- Locks a grinder's tilting cradle to its table once the angle is set, and keeps the cradle from lifting off its arc seat.
- Datum: the tilt axis, and the plane in which the inner faces of the cradle's rocker and the table's cheek lie flush.
- The rocker ends at 470 mm radius and the cheek begins there. The rocker's face has an arc groove from 446 to 458 mm radius, 8 mm deep.
- An M12 screw comes through the cheek at 490 mm radius. It stands 14 mm out of the plane and pulls toward the cheek.
- Other parts of the cradle swing past 27 mm from the plane.
- With the screw slack, the cradle must turn through 27°.
- Load: the tilt screw holds the cradle's weight. The cut, 750 N at 190 mm off centre, puts 750 x 190/452/2 = 158 N along the groove at each of two shoes.
- Wet grit and oil.
- 120 a year, two for each machine.

One screw in the table has to grip a part that moves, so the shoe is a strap: its heel stands on the cheek and its toe presses on the rocker.

- **Relief:** the face is cut back 1 mm between 468 and 514 mm radius. Without it the strap would sit on the cheek beside the screw and hardly press the rocker.
- **Leverage:** the heel bears 28 mm from the screw and the toe about 31 mm, so the toe gets 28/59 = 47% of the pull. At a friction of 0.1 it needs 1.6 kN, or 3.4 kN in the screw. That is only 40 N/mm² in an M12.
- **Lip:** 7 mm high, in the groove with 0.04 mm play each side. It is curved, because a straight lip of this length would stray 0.28 mm from the arc and jam.
- **Body:** 79 x 40 x 19 mm, milled from C45 bar and blackened. Behind the relief the tapped hole holds 13 mm of the screw's thread, and 8 mm stay free behind the shoe.

The part in FreeCAD (millimetres):

```python
"""Clamp shoe. A strap: its heel stands on the table's cheek, and its toe takes half the screw's pull to the rocker; its lip keeps the cradle down.

The origin is where the screw's axis meets the plane of the flush faces. The tilt axis lies at x = -490, and z points into the rocker's groove.
"""

import FreeCAD as App
import Part
from FreeCAD import Vector

UP = Vector(0, 0, 1)
PLAY = 0.04
TILT_R = 470
SHOE_R = 490
SHOE_GROOVE = (446, 458)
SHOE_LIP = 7


def inset(span, by):
    return span[0] + by, span[1] - by


def block(x, y, z, r=0):
    """A block between three spans, with corners of radius r along Z."""
    solid = Part.makeBox(x[1] - x[0], y[1] - y[0], z[1] - z[0], Vector(x[0], y[0], z[0]))
    if r:
        upright = [e for e in solid.Edges if e.BoundBox.ZLength > (z[1] - z[0]) / 2]
        solid = solid.makeFillet(r, upright)
    return solid


def disc(d, span):
    return Part.makeCylinder(d / 2, span[1] - span[0], Vector(0, 0, span[0]))


def sector(r, z, angles):
    """A part of a ring about z."""
    points = [(r[0], z[0]), (r[1], z[0]), (r[1], z[1]), (r[0], z[1]), (r[0], z[0])]
    face = Part.Face(Part.makePolygon([Vector(u, 0, v) for u, v in points]))
    face = face.rotated(Vector(), UP, angles[0])
    return face.revolve(Vector(), UP, angles[1] - angles[0])


SHOE_T, SHOE_RELIEF = 19, (TILT_R - SHOE_R - 2, 24)

piece = block((SHOE_GROOVE[0] - SHOE_R - 3, SHOE_RELIEF[1] + 8), (-20, 20), (-SHOE_T, 0), r=3)
piece = piece.cut(block(SHOE_RELIEF, (-20, 20), (-1, 0)))
lip = sector(inset(SHOE_GROOVE, PLAY), (0, SHOE_LIP), (-2, 2))
piece = piece.fuse(lip.translated(Vector(-SHOE_R, 0, 0)))
piece = piece.cut(disc(12, (-SHOE_T, 0)))

result = piece.removeSplitter()
Part.show(result)
```
